A toggle shuts our breaker's contacts when a cam pushes on the roller at its knee. Two equal links, one on each side, tie that knee to the latch; they are what you are designing. At 2 per breaker, that is 2,000 a year.

The knee pin is 9.98 mm in diameter and the latch's pin 9.92 mm, 67 mm apart. This distance fixes where the roller meets the cam, so the two links must agree. Between the links are the roller, 12.4 mm long, and the 12 mm latch lever. Outside them run two other links, with inner faces 21.2 mm apart.

At rest the line between the pins passes 25.9 mm from the camshaft's axis, and the shaft carries a spacer 30 mm in diameter there.

As the contacts shut, the roller may see 5 kN, an estimate. The pair then pulls with 5 x sin 11° / sin 103° = 1.0 kN.

Space decides this link more than strength does. Each side has (21.2 - 12.4) / 2 = 4.4 mm between the roller and the outer link, so the plate is 4 mm thick. Its width is 19 mm throughout. Half of that, 9.5 mm, leaves 25.9 - 9.5 - 15 = 1.4 mm to the camshaft's spacer at rest, so a wider link would soon touch.

The load is easily carried. Each link takes 500 N, and beside an eye the section is (19 - 10) x 4 = 36 mm², so the stress is 14 MPa. Nothing stands between the pins, and the link can be straight.

A laser cuts the outline from C45 plate, with no tool to pay for at 2,000 a year. Laser-cut holes aren't accurate enough for pivots, so both 10 mm eyes are reamed in one jig. That gives every link the same 67 mm, and a pair shares the load without twisting the knee pin.

The part in build123d (millimetres):

```python
"""Toggle link."""

import math
from build123d import *

GUIDE_LINK = 67
LINK_T = 4


def polar(centre, radius, angle):
    return centre[0] + radius * math.cos(math.radians(angle)), centre[1] + radius * math.sin(math.radians(angle))


def heading(a, b):
    return math.degrees(math.atan2(b[1] - a[1], b[0] - a[0]))


O = (0, 0)
CUT = Mode.SUBTRACT


def disc(d, centre=O):
    return Face(Wire.make_circle(d / 2, Plane(origin=centre)))


def discs(d, centres):
    return [disc(d, centre) for centre in centres]


def lever(a, radius_a, b, radius_b):
    """Two round ends and their tangents."""
    way, flare = heading(a, b), math.degrees(math.acos((radius_a - radius_b) / math.dist(a, b)))
    tail, tip = [polar(a, radius_a, way + t) for t in (flare, 180, -flare)], [polar(b, radius_b, way + t) for t in (-flare, 0, flare)]
    return Face(Wire([Edge.make_three_point_arc(*tail), Edge.make_line(tail[2], tip[0]), Edge.make_three_point_arc(*tip), Edge.make_line(tip[2], tail[0])]))


def along_x(x0, x1, *sketches, mode=Mode.ADD, draft=0):
    """Extrudes sketches in (y, z) from x0 to x1."""
    return extrude([Plane.YZ.offset(x0) * s for s in sketches], x1 - x0, taper=draft, mode=mode)


with BuildPart() as part:
    along_x(0, LINK_T, lever(O, 9.5, (GUIDE_LINK, 0), 9.5))
    along_x(0, LINK_T, *discs(10, [O, (GUIDE_LINK, 0)]), mode=CUT)

result = part.part
```
